Where a toy robot's hand meets its forearm there is a gap to be covered by a ring-shaped trim.

- The hand has a square shank, 17 x 17 mm, that crosses the gap. The gap is 8.2 mm long from the forearm's flat end to the hand.
- Past the gap, the shank narrows and ends in a flange, also 17 x 17 mm. The ring goes on over this flange, before the hand is laid in the forearm.
- The forearm's end is up to 39 mm wide and should be covered.
- On the left arm, the barrels of a dart launcher run past the ring. Their nearest side is 20.2 mm from the shank's axis, and the ring must stay clear of them. The hand can shift 0.1 mm sideways in the forearm, and so can the barrels.
- The ring mustn't turn on the shank or need any fixing of its own.
- It carries no load, but it is near the end of the arm and gets knocked when the robot falls.
- It should look deep blue and glossy, like the robot's lenses, with no sharp edge toward the hand.

Each robot has two, so we need 200,000 a year.

Shank and flange are both 17 mm square, so one square hole of 17.3 mm slides over the flange and then can't turn on the shank. The forearm and hand trap the ring, and at 8 mm long it has 0.2 mm of play in the gap.

It is moulded in polycarbonate, coloured through, which is glossy and takes knocks. At 40 mm across it just covers the forearm's end. But it doesn't surely stay clear of the barrels. It is drawn 0.2 mm from them, and can shift 0.15 mm on the shank; with the play of hand and barrels that makes 0.35 mm, so they can touch. `RING_D` must come down to 39.5 mm. That leaves 0.45 mm to the barrels, and the ring still reaches 0.25 mm past the forearm's end on each side.

A solid ring of this size would sink and waste material, so it is a cup, open toward the forearm where nobody sees inside. The end is 2 mm thick and the rim 2.4 at its foot. The outer edge is rounded to 3.5 mm, and a bevel inside follows that curve so that the corner stays about as thick as the walls. The outside tapers by 0.2 mm a side to leave the mould.

CAD program (FreeCAD, mm):

```python
"""Wrist ring. It lies against the forearm at z = 0."""

import math

import FreeCAD as App
import Part
from FreeCAD import Vector

WRIST_KEY = 17
RING_D, RING_H = 40, 8

# outer top corner, rounded in the profile
radius = 3.5
corner = Vector(RING_D / 2 - 0.2, 0, RING_H)
down = (Vector(RING_D / 2, 0, 0) - corner).normalize()
setback = radius / math.tan(down.getAngle(Vector(-1, 0, 0)) / 2)
side_end = corner + down * setback
top_start = corner - Vector(setback, 0, 0)
center = top_start - Vector(0, 0, radius)
arc_mid = center + (corner - center).normalize() * radius

arc = Part.Arc(side_end, arc_mid, top_start).toShape()
outline = Part.makePolygon([
    top_start,
    Vector(0, 0, RING_H),
    Vector(0, 0, RING_H - 2),
    Vector(RING_D / 2 - 4, 0, RING_H - 2),
    Vector(RING_D / 2 - 2.5, 0, RING_H - 3.2),
    Vector(RING_D / 2 - 2.4, 0, 0),
    Vector(RING_D / 2, 0, 0),
    side_end,
])
profile = Part.Face(Part.Wire([arc] + outline.Edges))
ring = profile.revolve(Vector(0, 0, 0), Vector(0, 0, 1), 360)

key_size = WRIST_KEY + 0.3
key = Part.makeBox(key_size, key_size, RING_H, Vector(-key_size / 2, -key_size / 2, 0))
key = key.makeFillet(0.3, [e for e in key.Edges if e.BoundBox.ZLength > RING_H / 2])
ring = ring.cut(key)

result = ring
Part.show(result)
```
